Six steel plates that split and cool the arc in a breaker are held in a stack by an insulating cheek on each side, and 1,200,000 cheeks are needed a year. With x from the middle of the plates' tabs and z up the stack from the contact arm's axis, the tabs are 4 mm wide and 1.21 mm thick, at z = -3.7 and every 2.8 mm above; they start from shoulders 6.7 mm from the stack's mid-plane and end at 8.4 mm. The stack drops into a moulded pocket whose side wall is 8.6 mm from that plane and which is free from x = -7.0 to 6.4 and from z = -6.5 to 13, and the cheek faces the arc directly for some milliseconds.

Facing the arc, the cheek must insulate and must not melt or leave a conducting track. Vulcanised fibre suits this: it gives off gas that helps to cool the arc. It also punches cleanly from sheet, which fits more than a million flat pieces a year.

A 1 mm sheet fills the space from the shoulders to 7.7 mm. That leaves 0.7 mm of each tab to be spread over the cheek, inside the pocket's 8.6 mm.

The outline is 13.1 x 19.2 mm with 0.5 mm corners, 0.1 to 0.2 mm inside the pocket all round. Six slots of 4.1 x 1.31 mm give each tab 0.05 mm a side. The webs between them are 1.49 mm, wider than the sheet is thick, so they survive punching. About 2 mm remains beyond the end slots.

The model, in OpenSCAD:

```openscad
// Chute cheek. x and z run as in the brief; y = 0 is the middle of the sheet,
// which stands 7.2 mm from the stack's mid-plane.

$fn = 96;

THIN = 1.21;
TIP_T = 1.5;
ARM_Z = 5;
STRAP_FACE = ARM_Z + TIP_T;
CHUTE_TOP = 13;
FIBRE = 1;
TAB_W = 4;
PLATE_LEVELS = [for (n = [0:5]) -3.7 + 2.8 * n];

module rect(x0, x1, y0, y1, radius = 0) {
    offset(r = radius) offset(delta = -radius)
        translate([x0, y0]) square([x1 - x0, y1 - y0]);
}

module band(x0, x1, y, width, radius = 0) {
    rect(x0, x1, y - width / 2, y + width / 2, radius);
}

// A side view, (x, z), drawn out to both sides of y = 0.
module slab(thickness) {
    rotate([90, 0, 0])
        linear_extrude(height = thickness, center = true)
            children();
}

slab(FIBRE)
    difference() {
        rect(-6.9, 6.2, 0.15 - STRAP_FACE, CHUTE_TOP - 0.15, 0.5);
        for (z = PLATE_LEVELS)
            band(-TAB_W / 2 - 0.05, TAB_W / 2 + 0.05, z, THIN + 0.1);
    }
```
